A swinging link holds a cabinet door open. One end turns on the cabinet floor's bracket; the other slides along a guide on the door, which is the part wanted.

From the hinge axis, X runs along the door to its free edge, Y inward; heights are from the bracket's top.
- Fixed pin, door shut: X 110, Y 54. The link has 300 mm between 8 mm pins and lies on the bracket's top.
- Door skin: inner face at Y −6.5. The guide is welded to it.
- The door stops at 110° and locks there by itself; a push on the link frees it.
- A leaf spring presses the sliding pin inward. It needs two M3 threads at X 294 and 304, 13 mm down, facing inward.
- Shut, the bracket fills X 90 to 130 from Y 34 inward. The door seal begins 24 mm down.
- A 22 m/s gust puts 3.5 kN through the link, either way.
- 500 a year.

The pin needs a slot to run in and a place to lock, and a folded angle offers both: one flange lies on the door skin, the other carries the slot level with the bracket's top.

The slot is 8.2 mm wide for the 8 mm pin. Its end stops the door at 110°; at the shut end it has 3 mm to spare, so the seal and not the pin ends the closing. At the open end a notch 12 mm deep turns inward, where the spring pushes the pin. It leans 3° from square to the link, so a closing gust draws the pin deeper.

The pin bears on 8 × 3 mm: 3.5 kN gives 146 MPa. I take 3 mm S355, cut by laser and folded. Inward of the slot 29 mm of metal remain, and 17 mm at the notch, to carry the force along.

The angle starts at X 139, which clears the bracket by 9 mm when the door is shut. Its 21 mm skin flange stays above the seal and takes the spring's M3 threads.

The part in FreeCAD (millimetres):

```python
"""Stay track. Its slot ends in a hooked notch that holds the door wide open. A closing gust draws the pin into the notch's round end, 7 past the corner, where it bears with 146 MPa.

The hinge axis stands at x = -394, y = 8; z = 0 is the level of the bracket's top."""

import math
import FreeCAD as App
import Part
from FreeCAD import Vector

T = 1.5
DOOR_WIDEST = 110
HINGE_X = -394
HINGE_Y = 8
STAY_X = -284
STAY_Y = 62
STAY_L = 300
STAY_PIN = 8
TRACK_X0, TRACK_X1, TRACK_Y, TRACK_T, TRACK_R, TRACK_D, TRACK_H = -255, 70, 22, 3, 4.5, 55, 21
NOTCH, NOTCH_HOOK = 12, 3  # its depth, and the degrees by which it is undercut
CATCH_Z = -13
CATCH_SCREW_XS = (-100, -90)

X, Y, Z = Vector(1, 0, 0), Vector(0, 1, 0), Vector(0, 0, 1)


def line(a, b):
    return Part.LineSegment(a, b).toShape()


def arc(a, b, c):
    return Part.Arc(a, b, c).toShape()


def folded(x, t, r):
    """Section of folded sheet, in y and z."""
    outer = r + t
    centre = Vector(x, T + outer, -outer)
    diagonal = (Z - Y) * math.sqrt(0.5)
    top, top_in = Vector(x, TRACK_D, 0), Vector(x, TRACK_D, -t)
    foot, foot_in = Vector(x, T, -TRACK_H), Vector(x, T + t, -TRACK_H)
    return Part.Face(Part.Wire([
        line(top, centre + Z * outer),
        arc(centre + Z * outer, centre + diagonal * outer, centre - Y * outer),
        line(centre - Y * outer, foot),
        line(foot, foot_in),
        line(foot_in, centre - Y * r),
        arc(centre - Y * r, centre + diagonal * r, centre + Z * r),
        line(centre + Z * r, top_in),
        line(top_in, top),
    ]))


def stay_pivot(angle):
    """The stay's fixed pin, in x and y of the door when this is open by the angle."""
    arm = Vector(STAY_X - HINGE_X, STAY_Y - HINGE_Y, 0)
    return Vector(HINGE_X, HINGE_Y, 0) + App.Rotation(Z, angle).multVec(arm)


def stay_slide(angle):
    """Where its other pin then stands along the door."""
    pivot = stay_pivot(angle)
    return pivot.x + math.sqrt(STAY_L ** 2 - (pivot.y - TRACK_Y) ** 2)


near, far = stay_slide(DOOR_WIDEST) + 0.1, stay_slide(0) + 3
lean = math.acos((stay_pivot(DOOR_WIDEST).y - TRACK_Y) / STAY_L) - math.radians(NOTCH_HOOK)

track = folded(TRACK_X0, TRACK_T, TRACK_R).extrude(X * (TRACK_X1 - TRACK_X0))

# Slot and notch in one outline, with the corner between them rounded
r = (STAY_PIN + 0.2) / 2
corner_r = 1
along = Vector(math.cos(lean), math.sin(lean), 0)
side = Vector(math.sin(lean), -math.cos(lean), 0)
middle = Vector(math.cos(lean / 2), math.sin(lean / 2), 0)
near_end, far_end = Vector(near, TRACK_Y, 0), Vector(far, TRACK_Y, 0)
notch_end = near_end + along * NOTCH
corner = near_end + middle * ((r + corner_r) / math.sin(lean / 2))
slot = Part.Face(Part.Wire([
    line(far_end + Y * r, corner - Y * corner_r),
    arc(corner - Y * corner_r, corner - middle * corner_r, corner - side * corner_r),
    line(corner - side * corner_r, notch_end + side * r),
    arc(notch_end + side * r, notch_end + along * r, notch_end - side * r),
    line(notch_end - side * r, near_end - side * r),
    arc(near_end - side * r, near_end - X * r, near_end - Y * r),
    line(near_end - Y * r, far_end - Y * r),
    arc(far_end - Y * r, far_end + X * r, far_end + Y * r),
]))
track = track.cut(slot.extrude(Z * -TRACK_T))

for x in CATCH_SCREW_XS:
    track = track.cut(Part.makeCylinder(3 / 2, TRACK_T, Vector(x, T, CATCH_Z), Y))  # M3

result = track
Part.show(result)
```
